The mains cable of a floor cabinet comes in from below through a gland. This part lifts the gland above the cabinet's floor plate so that the cable has room to bend.

- The cable is 40 mm thick and lies on the hall floor. It must not bend tighter than 200 mm to its axis, and it turns sideways under the cabinet.
- The floor plate's upper face is 168 mm above the ground. Its opening is 92 x 80 mm, centred under the gland.
- The gland screws into a plate 98 mm square and 8 mm thick, which lies on this part. The gland's mouth is 15 mm below that plate's upper face.
- The gland is tightened from above. The hanging cable adds about 10 N.
- No finger may get from the opening into the cabinet.
- The transformer's clamps begin 65 mm behind the gland's axis.
- We build 200 cabinets a year, with one each.

The height comes from the cable. Its axis lies 20 mm above the ground and needs 200 mm to turn upright, so the gland's mouth must be at least 220 mm up. With the gland's plate directly on the floor plate, the mouth would be at 168 + 8 - 15 = 161 mm. A box 95 mm high brings it to 256 mm and leaves 36 mm of straight cable below the gland.

A length of square tube is already a box with four closed walls, so fingers cannot reach in from the opening. I saw it from S235 tube, 100 x 100 x 3 mm, with no holes or folds. It is welded to both plates and coated with the frame.

The 94 mm hollow surrounds the whole floor opening. The gland's plate rests 2 mm on each wall and leaves a 1 mm ledge outside for the weld. Behind, 15 mm remain to the transformer's clamps.

CAD program (FreeCAD, mm):

```python
"""Gland box."""

import FreeCAD as App
import Part
from FreeCAD import Vector

TUBE_R = 2
RAIL_WALL = 3
GLAND_BOX = 100
GLAND_BOX_H = 95


def block(w, h, length):
    return Part.makeBox(w, h, length, Vector(-w / 2, -h / 2, 0))


def rounded(w, h, length, radius):
    body = block(w, h, length)
    uprights = [e for e in body.Edges if e.BoundBox.ZLength > length / 2]
    return body.makeFillet(radius, uprights)


def tube(w, h, length, wall):
    outer = rounded(w, h, length, TUBE_R)
    return outer.cut(block(w - 2 * wall, h - 2 * wall, length))


box = tube(GLAND_BOX, GLAND_BOX, GLAND_BOX_H, RAIL_WALL)

result = box
Part.show(result)
```
